- Seals a servo's three-wire lead where it leaves the case, and keeps a pull on the lead away from the solder joints.
- Datum: inner face of the end wall on the lead's centreline, x outward, z up.
- Wall 2.4 mm thick, with a notch 5.6 wide and 2.8 high, centred on z = 0. It is open at the top until a gasket and the case close it.
- Wires: three, 1.3 mm over the insulation, side by side.
- Control board inside: its end is at x = -1.6 and its upper face at z = -1.8, with rests under it. Nothing else holds this end down.
- Splashes, mud, air up to 40 °C, and a lead that is bent often.
- 200,000 a year.

Everything here works by squeeze, so the piece is EPDM rubber, compression moulded round three pins that form the wire holes.

The body is 6 x 3.2 in a notch of 5.6 x 2.8, so closing the case presses it against all four sides. The holes are 1.1 for 1.3 mm wires, which seals and grips each one. At 1.7 pitch, 0.6 mm of rubber stays between them.

Flanges of 7.6 x 3.6 on both sides of the wall stop the grommet from being pulled through. They widen it at the sides and below only; the top stays level, so that the gasket can lie flat.

The inner flange is 3 mm long and doubles as a pad. It reaches 1.4 mm over the board, and its underside at z = -2 presses the board 0.2 onto its rests.

Outside, a tapered sleeve ends 4 mm from the wall and eases the lead's bend.

The part in CadQuery (millimetres):

```python
"""Grommet."""

import cadquery as cq

LENGTH = 40
GROMMET_W, GROMMET_H, FLANGE, FLANGE_T, PAD_L, SLEEVE_L, END_WALL_X = 6, 3.2, 0.8, 1, 3, 4, 17.6
GROMMET_HOLE = 1.1
GROMMET_PITCH = 1.7


def wire_holes():
    return (
        cq.Workplane("YZ")
        .rarray(GROMMET_PITCH, 1, 3, 1)
        .circle(GROMMET_HOLE / 2)
        .extrude(2 * SLEEVE_L, both=True)
    )


# Along x from the inside of the end wall, about the middle of the lead. It grips and seals each wire
wall = LENGTH / 2 - END_WALL_X
grommet = cq.Workplane("YZ").rect(GROMMET_W, GROMMET_H).extrude(wall)

flange = cq.Sketch().rect(GROMMET_W + 2 * FLANGE, GROMMET_H + FLANGE / 2).vertices().fillet(0.5).reset()
for x, length in (-PAD_L, PAD_L), (wall, FLANGE_T):  # the inner flange is a pad that reaches over the board's end
    grommet = grommet.union(
        cq.Workplane("YZ", origin=(x, 0, -FLANGE / 4)).placeSketch(flange).extrude(length)
    )

sleeve = cq.Sketch().rect(GROMMET_W, GROMMET_H).vertices().fillet(1).reset()
grommet = grommet.union(
    cq.Workplane("YZ", origin=(wall + FLANGE_T, 0, 0))
    .placeSketch(sleeve)
    .extrude(SLEEVE_L - FLANGE_T, taper=2)
)

result = grommet.cut(wire_holes())
```
